Please design the post that holds a quadcopter's payload deck above its centre plate. Take the plate's top face as z = 0; the deck's underside is at z = 50 mm. Both sheets have 3.2 mm holes on the post's axis. An M3 screw comes up from below and reaches z = 7. Another comes down through the deck and reaches z = 44.

The edge of an electronics shelf passes 4.3 mm from the axis, so stay inside that. The deck carries 1 kg, and a hard landing triples it; assume one post takes all 30 N in compression. The fitter holds the post in his fingers while driving the lower screw. Dry use, 4,000 a year.

The post is a plain turned bar in 6061-T6, 50 mm long and 5 mm in diameter. That leaves 1.8 mm to the shelf and a 1 mm wall around an M3 thread. Over the threaded length the section is π/4 x (5² - 3²) = 12.6 mm², so 30 N gives 2.4 MPa. Strength doesn't set the size; the thread does.

Both ends are alike, so the post can't go in upside down. Each is threaded 9 mm deep, 2 mm more than the longer screw needs, and drilled to 11 mm so the tap has room. The middle stays solid. The outside is knurled over its length for the fitter's fingers, and 0.3 mm chamfers take the burr off the faces that bear on the sheets.

The model, in build123d:

```python
"""Deck post. Knurled over its length."""

import math
from build123d import *

M3 = 3
M3_DRILL = 2.5
TAP_DEPTH, TAP_DRILL_DEPTH = 9, 11  # in the ends of the posts
POST_D, POST_L = 5, 50
STUD_RELIEF_D = 2.3
STUD_RELIEF = 1.3


def section(points):
    """A half section (radius, height) to revolve about z."""
    with BuildSketch(Plane.XZ) as sketch:
        with BuildLine():
            Polyline(*points, close=True)
        make_face()
    return sketch.sketch


def drill_point(d):
    return d / 2 / math.tan(math.radians(59))


outside = [(POST_D / 2 - 0.3, 0), (POST_D / 2, 0.3)]
length = POST_L
stud = 0

tapped = [(0, 0), (M3 / 2, 0), (M3 / 2, TAP_DEPTH), (M3_DRILL / 2, TAP_DEPTH), (M3_DRILL / 2, TAP_DRILL_DEPTH), (0, TAP_DRILL_DEPTH + drill_point(M3_DRILL))]
with BuildPart() as part:
    revolve(section([(0, 0), *outside, *[(r, length - z) for r, z in reversed(outside)], (0, length)]), Axis.Z)
    if stud:
        revolve(section([(0, 0), (STUD_RELIEF_D / 2, 0), (STUD_RELIEF_D / 2, -STUD_RELIEF), (M3 / 2, -STUD_RELIEF), (M3 / 2, 0.4 - stud), (M3 / 2 - 0.4, -stud), (0, -stud)]), Axis.Z)
    else:
        revolve(section(tapped), Axis.Z, mode=Mode.SUBTRACT)
    revolve(section([(r, length - z) for r, z in tapped]), Axis.Z, mode=Mode.SUBTRACT)

result = part.part
```
